A robot vacuum's brush roller winds up hair. The owner needs a small hand tool that cuts the hair and then brushes off the fluff, and this part is its body.

It holds a stainless cutter, 6.8 mm along the ground edge, 4.6 mm deep and 0.4 mm thick, so that strands can be drawn onto the edge but no finger can touch it. It also holds four nylon tufts in a row at 4.2 mm pitch, each 2.2 mm across at the root, which are driven in with wire anchors and need 4.5 mm of depth.

The tool must slide under hair that lies tight on a roller, and pull with up to 20 N. It lies loose in the carton with the robot, so it should have no sharp points. 60,000 a year.

Everything here is flat, so the handle is a flat ABS moulding, 19 mm wide, 46 mm long and 4 mm thick, parted at mid-thickness.

One end is a hook. Its thin upper lip slides under the hair and leads it into a throat that opens at 8 mm and narrows to about 1.6 mm in front of the cutter. Hair gets through; a fingertip doesn't. The cutter lies in the mould and the plastic closes round it, since a blade pressed in later could work loose under the pull.

The other end has four sockets of 2.2 mm, 4.5 mm deep, formed by a slide. They leave 0.9 mm of wall on each face. The 1 mm recesses in both faces therefore stop 1.5 mm short of the sockets. Where they lie, the recesses thin the plate to 2 mm, which saves plastic. They don't shorten the cooling, since the hook and the side of the body behind its throat stay 4 mm thick. A few small holes and slots pierce the body.

The model, in CadQuery:

```python
"""Tool handle."""

import cadquery as cq

TOOL_T = 4
TOOL_END = 13
TOOL_TUFTS = (-6.3, -2.1, 2.1, 6.3)


def tool_sockets():
    return (
        cq.Workplane("XZ", origin=(0, -8.5, 0))
        .pushPoints([(x, TOOL_T / 2) for x in TOOL_TUFTS])
        .circle(2.2 / 2)
        .extrude(TOOL_END - 8.5)
    )


def make_tool_blade():
    """Moulded into the throat of the handle's hook, where no finger reaches its ground edge."""
    return (
        cq.Workplane("YZ")
        .polyline([(0, 0), (0.9, -0.2), (4.6, -0.2), (4.6, 0.2), (0.9, 0.2)])
        .close()
        .extrude(3.4, both=True)
        .rotate((0, 0, 0), (0, 0, 1), 130)
        .translate((-0.3, 24.05, TOOL_T / 2))
    )


handle = (
    cq.Workplane("XY")
    .moveTo(-9.5, 17)
    .lineTo(-9.5, -TOOL_END)
    .lineTo(9.5, -TOOL_END)
    .lineTo(9.5, 23.5)
    .lineTo(2, 26)
    .lineTo(-1, 20.5)
    .lineTo(-3, 22.5)
    .threePointArc((2.5, 28.5), (9, 31.8))
    .lineTo(9, 33)
    .threePointArc((-3.5, 28.5), (-9.5, 17))
    .close()
    .extrude(TOOL_T)
)

panel = (
    cq.Workplane("XY")
    .polyline([(-8, -7), (8, -7), (8, 22.5), (2.6, 24), (0.8, 20), (0.8, -1.5), (-8, 3)])
    .close()
    .extrude(1)
)
handle = handle.cut(panel.translate((0, 0, TOOL_T - 1))).cut(panel)

openings = (
    cq.Workplane("XY")
    .pushPoints([(-4.3, 7), (-4.3, 13)])
    .circle(4.4 / 2)
    .pushPoints([(-4.6, 19)])
    .circle(1.6 / 2)
    .pushPoints([(3, 9.5), (6.4, 9.5)])
    .rect(2.2, 5)
    .extrude(TOOL_T)
)
handle = handle.cut(openings).cut(tool_sockets()).cut(make_tool_blade())

result = handle
```
